An inductive switch has to notice when a gripper jaw reaches one end of its swing. This part turns with the jaw's axle and gives the switch something to see.

Origin: the axle's end face, on its axis; depth counts back towards the housing.
- Axle end: 9 mm square with an M4 thread. The jaw's cheek, radius 14 mm, lies 0.2 mm behind it.
- Switch: 4 mm barrel pointing at the axle's axis, at a depth of 4.7 mm. Its holder ends 21.5 mm from the axis.
- Housing front: at a depth of 8.2 mm.
- The jaw turns 93°. One jaw signals "shut", the other "open", so the same part must fit at different angles and allow fine setting.
- Dry workshop; 1,200 a year.

The switch looks at a spot behind the axle's end, so a flat disc alone would miss it. I cut a disc with a short arm from 1.5 mm sheet and bend the arm's tip back into a flag. DC01 steel is cheap, bends well and triggers an inductive switch reliably. Zinc plating protects it.

The flag's outer face is 20 mm from the axis, 1.5 mm short of the switch holder. It reaches back to a depth of 7 mm. That covers the whole 4 mm barrel and stays 1.2 mm off the housing. At 5 mm wide it is a little wider than the barrel.

The disc has the cheek's radius of 14 mm and one round 4.3 mm hole. A single M4 screw clamps it against the axle's end, so it can be set to any angle: upright for "shut" on one jaw, outward for "open" on the other.

The part in CadQuery (millimetres):

```python
"""Switching cam."""

from math import acos, atan2, cos, hypot, sin
import cadquery as cq

CHEEK_R = 14
CAM_T, CAM_REACH, CAM_BEND, CAM_HOLE, FLAG_W, FLAG_L = 1.5, 20, 1, 4.3, 5, 8.5
CAM_NECK = CAM_REACH - CAM_BEND - CAM_T


def cam_outline():
    """The disc and its two tangents, up to where the flag's bend starts."""
    x, y = CAM_NECK, FLAG_W / 2
    touch = atan2(y, x) + acos(CHEEK_R / hypot(x, y))
    rim_x, rim_y = CHEEK_R * cos(touch), CHEEK_R * sin(touch)
    return (
        cq.Workplane("XY")
        .moveTo(rim_x, rim_y)
        .threePointArc((-CHEEK_R, 0), (rim_x, -rim_y))
        .lineTo(x, -y)
        .lineTo(x, y)
        .close()
    )


flag = (
    cq.Workplane("XZ")
    .lineTo(CAM_NECK, 0)
    .tangentArcPoint((CAM_REACH - CAM_T, -CAM_BEND), relative=False)
    .lineTo(CAM_REACH - CAM_T, CAM_T - FLAG_L)
    .lineTo(CAM_REACH, CAM_T - FLAG_L)
    .lineTo(CAM_REACH, -CAM_BEND)
    .tangentArcPoint((CAM_NECK, CAM_T), relative=False)
    .lineTo(0, CAM_T)
    .close()
    .extrude(FLAG_W / 2, both=True)
)

cam = (
    cam_outline()
    .extrude(CAM_T)
    .union(flag)
    .faces(">Z")
    .workplane(origin=(0, 0, 0))
    .hole(CAM_HOLE)
)

result = cam
```
